Each front wheel of a 1.2 t stacker turns on a fixed axle that stands out from a chassis beam. Design that axle. Distances are from the beam's outer face, outward positive.

The beam is 40 mm thick, with a 50 H7 bore right through and free access from inside. Outside follow a 5 mm spacer ring of 42 mm bore, a sealed wheel bearing of 40 mm bore from 5 to 50, and a brake hub of 30 mm bore from 50 to 81 with an 8 mm keyway. A 4 mm washer and a thin M20 × 1.5 nut clamp the stack. A cap closes the hub at 102.

The wheel's load, 14.4 kN, acts at 50. The brake turns the axle with 70 N m. Its 3 mm lead has to come from inside the beam to the space under the cap. The floor is dry concrete with joints. We build 300 a year.

Bending decides the material. At the journal's root the moment is 14.4 kN × 48.5 mm = 698 N m, and a 40 mm section with a 10 mm bore sees 112 MPa. Floor joints can double that, many times over, so the axle is turned from heat-treated 42CrMo4.

That steel is a poor one to weld, so the axle is pressed in instead: a ground 50.06 mm seat in the H7 bore, with a tapered lead-in. It goes in from inside, where a head of 60 × 6 mm stops it. The wheel nut then pulls the head tighter against the beam.

Outward the diameters step down in the order of assembly: a 39.99 mm journal, a 29.98 mm brake seat and the M20 × 1.5 thread. Journal and brake seat end 1 mm short of their rings, so the nut clamps the rings and not a shoulder. A key seat 25 mm long and 4 mm deep takes the brake's torque. The 10 mm bore through the whole length carries the lead.

The part in build123d (millimetres):

```python
"""Stub axle."""

from functools import cache
from build123d import *

UP = (0, 0, 1)
FORE = (1, 0, 0)
BEAM_T = 40
STUB_SEAT = 50.06
STUB_JOURNAL = 39.99
STUB_HEAD = (60, 6)
LOAD_BEARING = (40, 80, 45)
LOAD_SEAT = 5
LOAD_END = LOAD_SEAT + LOAD_BEARING[2]
BRAKE_BORE = 30
WELL_Z = 81
WHEEL_KEY_X, WHEEL_KEY_Z, WHEEL_KEY_L, STUB_BORE, STUB_THREAD = 11, 65, 25, 10, (WELL_Z + 2.15, WELL_Z + 16)  # the brake's lead runs through the stub axle


def outline(points, plane=Plane.XY):
    """A polygon; a third number rounds that corner."""
    with BuildSketch(plane) as sketch:
        Polygon(*[p[:2] for p in points], align=None)
        for x, y, r in (p for p in points if len(p) > 2):
            fillet(sketch.vertices().sort_by_distance((x, y, 0))[0], r)
    return sketch.sketch


def turned(points, edge=0.5):
    """The half section (r, z) of a round piece, every square outside corner chamfered as a lead-in."""
    area = sum(a[0] * b[1] - b[0] * a[1] for a, b in zip(points, points[1:] + points[:1]))
    corners = []
    for before, here, after in zip(points[-1:] + points[:-1], points, points[1:] + points[:1]):
        a, b = Vector(here) - Vector(before), Vector(after) - Vector(here)
        if edge and here[0] and abs(a.dot(b)) < 1e-6 and a.cross(b).Z * area > 0 and min(a.length, b.length) >= 3 * edge:
            corners += [tuple(Vector(here) - a.normalized() * edge)[:2], tuple(Vector(here) + b.normalized() * edge)[:2]]
        else:
            corners.append(here)
    return outline(corners, Plane.XZ)


def key_seat(plane, length, width):
    with BuildSketch(plane) as sketch:
        SlotOverall(length, width)
    return sketch.sketch


@cache
def make_stub_axle():
    """z = 0 on the beam's outer face. From inside: head, press seat with its lead-in, the bearing's journal, the brake's keyed seat, M20 x 1.5."""
    r, head, journal, end = STUB_SEAT / 2, STUB_HEAD[0] / 2, STUB_JOURNAL / 2, BRAKE_BORE / 2 - 0.01
    back, bore, (neck, tip) = -BEAM_T - STUB_HEAD[1], STUB_BORE / 2, STUB_THREAD
    with BuildPart() as part:
        side = [(bore, back), (head, back), (head, -BEAM_T), (r - 0.5, -BEAM_T), (r - 0.5, 2 - BEAM_T), (r, 2 - BEAM_T), (r, -2), (r - 0.4, -0.5), (journal + 1, -0.5), (journal, 1.5),
                (journal, LOAD_END - 1), (end, LOAD_END - 1), (end, WELL_Z - 1), (8.8, WELL_Z - 1), (8.8, neck), (10, neck), (10, tip), (bore, tip)]
        revolve(turned(side), Axis.Z)
        extrude(key_seat(Plane((WHEEL_KEY_X, 0, WHEEL_KEY_Z), x_dir=UP, z_dir=FORE), WHEEL_KEY_L, 8), 6, dir=FORE, mode=Mode.SUBTRACT)  # DIN 6885
    return part.part


result = make_stub_axle()
```
